Turning at 7,000 rpm, this shaft takes oil from a still sleeve and closes a cylinder. From its rear end (z = 0) it carries a 75 mm bearing at z = 5 to 15 and an 80 mm one at 50 to 60. Between them runs a 79 mm sleeve bore with oil grooves at z = 27 and 38. A still labyrinth of 115.3 mm bore surrounds z = 62.5 to 70.5. The cylinder's end face is at z = 91.5, with a 125 mm bore, eight M8 threads on 140 mm, and an oil hole at radius 68.5 mm. A 54.95 mm piston tube slides through, and two 10 mm pins at radius 47 mm enter 6 mm deep. A 4 mm clocking pin stands 7.5 mm out of the cylinder's end face, on the 140 mm circle, and six M4 screws on 63 mm hold the rear bearing's retainer to the shaft's rear end. It houses two lock valves, each needing a stepped hole 74 mm deep with an M16 x 1 mouth, and two M10 x 1 relief valves 20 mm deep. Pressure reaches 6 MPa, 59 kN in all. It must turn inside 160 mm; 3,000 a year.

From 156 mm bar this part would start at 15 kg and end near 5 kg, so it is forged in 42CrMo4 with its flange. The journal is hardened, and journal, bearing seats and spigot are ground in one holding. The journal measures 78.93 mm, for 0.07 mm of play.

The lock valves decide the flange. Lying as chords 40 mm from the axis, their long holes fit a flange of 156 by 20 mm, with 2 mm of steel each side of the M16 thread.

Four 6 mm drillings at radius 34 mm carry oil from journal to flange, all equally deep for balance. They come within 1.4 mm of both tube-seal grooves.

A 114.6 mm step throws off the front bearing's oil inside the labyrinth, and the relief valves vent there. A spigot of 124.96 mm, 10 mm long, centres the shaft in the cylinder.

The model, in FreeCAD:

```python
"""Distributor shaft."""

import math
import FreeCAD as App
import Part
from FreeCAD import Vector

GRIP = 0.01  # a bearing's inner ring is pressed on k5, its outer ring is pushed into JS5
BREAK, CHAMFER = 0.3, 0.5
GLAND = {1: (0.8, 1.4), 1.5: (1.2, 2), 2: (1.6, 2.7), 2.5: (2.1, 3.2), 3: (2.5, 3.7), 3.5: (2.9, 4.3)}  # O-ring cord: groove's depth and width
M4 = (4, 0.7)
M6 = (6, 1)
PLUG_THREAD = (8, 1)
RELIEF_THREAD = (10, 1)
VALVE_THREAD = (16, 1)
RING_T = 10
LIP_T = 4
GUTTER_FROM = 60
GUTTER_W = 5.5
LABYRINTH_LIP = 2
CATCH_W = 4
REAR_BEARING, FRONT_BEARING, BEARING_W = (75, 95, 31), (80, 100, 33), 10  # bore, outside, balls
REAR_SEAT, FRONT_SEAT = REAR_BEARING[0] + GRIP, FRONT_BEARING[0] + GRIP
DOWEL_DEPTH = 9.5
DOWEL_HOLE = 4.3
BODY_DOWEL_ANGLE = 305
JOURNAL_D = 79
WEB = 35
SLEEVE_L = WEB + 2 * BEARING_W
JOURNAL_PLAY = 0.07
OIL_PITCH = 12
OIL_FEED = 4.5
COVER_FLANGE = 4
RETAINER_CIRCLE = 63
RETAINER_PHASE = 25
THROW_W = 1.5
THROW_DEPTH = 1
ROTOR_D, CYLINDER_D, TUBE_D = 156, 125, 55
SHAFT_NOSE, COLLAR_D, COLLAR_L, FLANGE_T = 5, 86, 1.5, 20
SLINGER_D, SLINGER_L = 114.6, 10  # a step that throws off the front bearing's oil and runs in the housing's labyrinth
SPIGOT_L, SPIGOT_PLAY, SPIGOT_CORD, SPIGOT_SEAL = 10, 0.04, 2, 7.2  # ground with the bearing seats; 0.01 of play once the body is anodised
SHAFT_TAPPED, TUBE_CORD, TUBE_SEALS = 8.6, 2.5, (23, 69)
BODY_SCREW_CIRCLE = 140
BODY_SCREW_ANGLES = (15, 75, 105, 165, 195, 255, 285, 345)
BODY_SCREW_HOLE, BODY_SCREW_SINK_D, BODY_SCREW_SINK = 9, 14, 8.3
DRILLING_R, LINE_D, DRILLING_D, DRILLING_PAST = 34, 6, 5, 3  # the two lines before the lock valves, and the drillings behind them
PLUG_TAPPED = 7.5
PLUG_WELL_D, PLUG_WELL = 8.5, 4.5  # a taper plug binds with its head out of the thread, so each sits in a well
INLET_X, PILOT_X, PILOT_FACE = 11, DRILLING_R, 68  # where the two lines meet a lock valve; the mouth of the pilot drilling
VALVE_Y, VALVE_FACE, VALVE_SPOT_D, VALVE_TAPPED, VALVE_BORE, VALVE_STEP, VALVE_TAIL_BORE, VALVE_FLOOR = 40, 58, 17, 11, 14, 6, 10, -16
VALVE_LEAD, VALVE_SEAL_D = 30, 12.6  # degrees of lead-in for the retainer's O-ring; the recess of the face seal on the step. No O-ring passes a port
OUTLET_OFFSET, OUTLET_FACE, OUTLET_L, OUTLET_SPOT_D = 4, 65, 57, 7
EXPANDER_D = 6
EXPANDER_L = 6.5
TRANSFER_R, TRANSFER_SEAL_D, TRANSFER_CORD = 68.5, 9, 1.5
RELIEF_X, RELIEF_TAPPED, RELIEF_FLOOR, RELIEF_FEED = -28, 8, 20, 4  # they vent inside the labyrinth
PIN_D = 10
PIN_R = 47
PIN_SEAT = 6
PIN_PLAY = 0.15
PIN_END_PLAY = 0.5
TRIM_CIRCLE = 140
TRIM_TAPPED = 14
TUBE_ROOT_R = 1.2
ROOT_CLEAR = 1.25
LOCK_CORD = 1
HOUSING_AT = RING_T
SLEEVE_AT = HOUSING_AT + LIP_T + COVER_FLANGE
SHAFT_AT = SLEEVE_AT - SHAFT_NOSE
JOURNAL_Z = SHAFT_NOSE + BEARING_W
COLLAR_Z = SHAFT_NOSE + SLEEVE_L
SLINGER_Z = COLLAR_Z + COLLAR_L
FLANGE_Z = SLINGER_Z + SLINGER_L
JOINT_Z = FLANGE_Z + FLANGE_T
SHAFT_L = JOINT_Z + SPIGOT_L
PUSH_AT, PULL_AT = (SLEEVE_AT + (SLEEVE_L + way * OIL_PITCH) / 2 for way in (-1, 1))  # the oil feed nearer the cylinder pulls
VALVE_Z = FLANGE_Z + FLANGE_T / 2
OUTLET_Z = VALVE_Z + OUTLET_OFFSET
CATCH_Z = GUTTER_FROM + GUTTER_W + LABYRINTH_LIP + CATCH_W / 2  # in the housing


def on_circle(diameter, angles):
    return [(diameter / 2 * math.cos(math.radians(a)), diameter / 2 * math.sin(math.radians(a))) for a in angles]


RETAINER_SCREWS = on_circle(RETAINER_CIRCLE, range(RETAINER_PHASE, 360, 60))
BODY_SCREWS = on_circle(BODY_SCREW_CIRCLE, BODY_SCREW_ANGLES)
GUIDE_PINS = on_circle(2 * PIN_R, (0, 180))
BODY_DOWEL = on_circle(BODY_SCREW_CIRCLE, [BODY_DOWEL_ANGLE])
FLANGE_TRIMS = on_circle(TRIM_CIRCLE, range(0, 360, 90))
INLET_Y, PUSH_Z, PULL_Z = math.sqrt(DRILLING_R**2 - INLET_X**2), PUSH_AT - SHAFT_AT, PULL_AT - SHAFT_AT
DRILLINGS = {(1, 0, 0): (PILOT_X, 0, PUSH_Z), (0, 1, 0): (INLET_X, INLET_Y, PULL_Z),  # by the way that its hole in the journal looks:
             (-1, 0, 0): (-PILOT_X, 0, PULL_Z), (0, -1, 0): (-INLET_X, -INLET_Y, PUSH_Z)}  # each line feeds one lock valve and pilots the other
LINE_L = SHAFT_L - PUSH_Z + DRILLING_PAST
TRANSFER = (-math.sqrt(TRANSFER_R**2 - VALVE_Y**2), VALVE_Y)  # to the front chamber, through the body's wall
RELIEFS = [(RELIEF_X, VALVE_Y), (-RELIEF_X, -VALVE_Y)]  # of the front and of the rear chamber
REAR, FRONT = Vector(0, 0, -1), Vector(0, 0, 1)


def contour(outside, inside):
    """The outline of a turned piece, from its corners as (diameter, z) from rear to front. A corner's third value is its chamfer."""
    ring = [*outside, *inside[::-1]]
    places = [Vector(c[0] / 2, 0, c[1]) for c in ring]
    points = []
    for k, (corner, here) in enumerate(zip(ring, places)):
        if len(corner) > 2:
            for to in (places[k - 1], places[(k + 1) % len(ring)]):
                points.append(here + (to - here).normalize() * corner[2])
        else:
            points.append(here)
    return points


def polygon_face(points):
    return Part.Face(Part.makePolygon([*points, points[0]]))


def half_section(outside, inside, outer=(), inner=()):
    """The face that is turned about z, with its outer and inner grooves as (root diameter, middle, width)."""
    section = polygon_face(contour(outside, inside))
    for grooves, reach in ((outer, 2), (inner, 0)):
        for root, middle, width in grooves:
            near, far = root / 2, reach * root / 2
            low, high = middle - width / 2, middle + width / 2
            section = section.cut(polygon_face([Vector(near, 0, low), Vector(far, 0, low), Vector(far, 0, high), Vector(near, 0, high)]))
    return section.Faces[0]


def outer_gland(bore, middle, cord):
    return bore - 2 * GLAND[cord][0], middle, GLAND[cord][1]


def inner_gland(rod, middle, cord):
    return rod + 2 * GLAND[cord][0], middle, GLAND[cord][1]


def level(spots, z):
    return [Vector(x, y, z) for x, y in spots]


def drilled_for(thread, depth):
    """How deep the tap drill goes."""
    return depth + 1.5 * thread[1] + 0.3


def hole(shape, mouths, out, diameter, depth, above=0):
    """Holes from places on a face that looks toward out, cleared to a height above it."""
    return shape.cut([Part.makeCylinder(diameter / 2, depth + above, p + out * above, out * -1) for p in mouths])


def tapped_hole(shape, mouths, out, thread, depth, drilled=None):
    shape = hole(shape, mouths, out, thread[0], depth)
    return hole(shape, mouths, out, thread[0] - thread[1], drilled or drilled_for(thread, depth))


def plug_hole(shape, mouths, out):
    shape = hole(shape, mouths, out, PLUG_WELL_D, PLUG_WELL, above=20)
    return tapped_hole(shape, mouths, out, PLUG_THREAD, PLUG_WELL + PLUG_TAPPED)


def spot_face(shape, mouths, out, diameter, height=20):
    return hole(shape, mouths, out, diameter, 0, above=height)


SHAFT_OUTSIDE = [(REAR_SEAT, 0, CHAMFER), (REAR_SEAT, JOURNAL_Z), (JOURNAL_D - JOURNAL_PLAY, JOURNAL_Z, BREAK), (JOURNAL_D - JOURNAL_PLAY, JOURNAL_Z + WEB - CHAMFER),
                 (FRONT_SEAT, JOURNAL_Z + WEB), (FRONT_SEAT, COLLAR_Z), (COLLAR_D, COLLAR_Z, BREAK), (COLLAR_D, SLINGER_Z), (SLINGER_D, SLINGER_Z, BREAK), (SLINGER_D, FLANGE_Z, CHAMFER),
                 (ROTOR_D, FLANGE_Z, BREAK), (ROTOR_D, JOINT_Z, BREAK), (CYLINDER_D - SPIGOT_PLAY, JOINT_Z), (CYLINDER_D - SPIGOT_PLAY, SHAFT_L, CHAMFER)]
SHAFT_INSIDE = [(TUBE_D, 0, CHAMFER), (TUBE_D, SHAFT_L, ROOT_CLEAR * TUBE_ROOT_R)]
SLINGER_THROW = (SLINGER_D - 2 * THROW_DEPTH, HOUSING_AT + CATCH_Z - SHAFT_AT, THROW_W)
SPIGOT_GLAND = outer_gland(CYLINDER_D, JOINT_Z + SPIGOT_SEAL, SPIGOT_CORD)
TUBE_GLANDS = [inner_gland(TUBE_D, z, TUBE_CORD) for z in TUBE_SEALS]
TRANSFER_SEAL_DEPTH, VALVE_SEAL_DEPTH = GLAND[TRANSFER_CORD][0], GLAND[LOCK_CORD][0]
VALVE_CORE, VALVE_DRILLED = VALVE_THREAD[0] - VALVE_THREAD[1], drilled_for(VALVE_THREAD, VALVE_TAPPED)
VALVE_LEAD_L = (VALVE_CORE - VALVE_BORE) / 2 / math.tan(math.radians(VALVE_LEAD))

section = half_section(SHAFT_OUTSIDE, SHAFT_INSIDE, [SLINGER_THROW, SPIGOT_GLAND], TUBE_GLANDS)
part = section.revolve(Vector(0, 0, 0), Vector(0, 0, 1), 360)

part = tapped_hole(part, level(RETAINER_SCREWS, 0), REAR, M4, SHAFT_TAPPED)

mouths = level(BODY_SCREWS, FLANGE_Z)
part = hole(part, mouths, REAR, BODY_SCREW_HOLE, SHAFT_L - FLANGE_Z)
part = hole(part, mouths, REAR, BODY_SCREW_SINK_D, BODY_SCREW_SINK)

part = tapped_hole(part, level(FLANGE_TRIMS, FLANGE_Z), REAR, M6, TRIM_TAPPED)
part = hole(part, level(BODY_DOWEL, JOINT_Z), FRONT, DOWEL_HOLE, DOWEL_DEPTH)
part = hole(part, level(GUIDE_PINS, SHAFT_L), FRONT, PIN_D + PIN_PLAY, PIN_SEAT + PIN_END_PLAY)

for out, (x, y, z) in DRILLINGS.items():  # from the journal, along the stem, into the flange
    mouths = level([(x, y)], SHAFT_L)
    part = plug_hole(part, mouths, FRONT)
    part = hole(part, mouths, FRONT, LINE_D, LINE_L)
    part = spot_face(part, [Vector(x, y, z)], Vector(*out), OIL_FEED)

for side in (1, -1):  # the two lock valves lie as chords, each ball at its chord's middle
    mouth, out = Vector(side * VALVE_FACE, side * VALVE_Y, VALVE_Z), Vector(side, 0, 0)
    part = spot_face(part, [mouth], out, VALVE_SPOT_D)
    part = tapped_hole(part, [mouth], out, VALVE_THREAD, VALVE_TAPPED)
    part = hole(part, [mouth], out, VALVE_SEAL_D, VALVE_FACE - VALVE_STEP + VALVE_SEAL_DEPTH)
    part = hole(part, [mouth], out, VALVE_TAIL_BORE, VALVE_FACE - VALVE_FLOOR)
    part = hole(part, [mouth], out, VALVE_BORE, VALVE_FACE - VALVE_STEP)
    part = part.cut(Part.makeCone(VALVE_CORE / 2, VALVE_BORE / 2, VALVE_LEAD_L, mouth - out * VALVE_DRILLED, out * -1))

    mouth, out = Vector(side * PILOT_X, side * PILOT_FACE, VALVE_Z), Vector(0, side, 0)
    part = plug_hole(part, [mouth], out)
    part = hole(part, [mouth], out, LINE_D, PILOT_FACE)

    mouth, out = Vector(-side * OUTLET_FACE, side * VALVE_Y, OUTLET_Z), Vector(-side, 0, 0)
    part = spot_face(part, [mouth], out, OUTLET_SPOT_D)
    part = hole(part, [mouth], out, DRILLING_D, OUTLET_L)
    part = hole(part, [mouth], out, EXPANDER_D, EXPANDER_L)

mouths = level(RELIEFS, SLINGER_Z)
part = tapped_hole(part, mouths, REAR, RELIEF_THREAD, RELIEF_TAPPED, RELIEF_FLOOR)
part = hole(part, mouths, REAR, RELIEF_FEED, OUTLET_Z - SLINGER_Z)
part = hole(part, level(RELIEFS[1:], SHAFT_L), FRONT, DRILLING_D, SHAFT_L - OUTLET_Z)  # into the rear chamber

mouths = level([TRANSFER], JOINT_Z)
part = hole(part, mouths, FRONT, TRANSFER_SEAL_D, TRANSFER_SEAL_DEPTH)
part = hole(part, mouths, FRONT, DRILLING_D, JOINT_Z - OUTLET_Z)

result = part.removeSplitter()
Part.show(result)
```
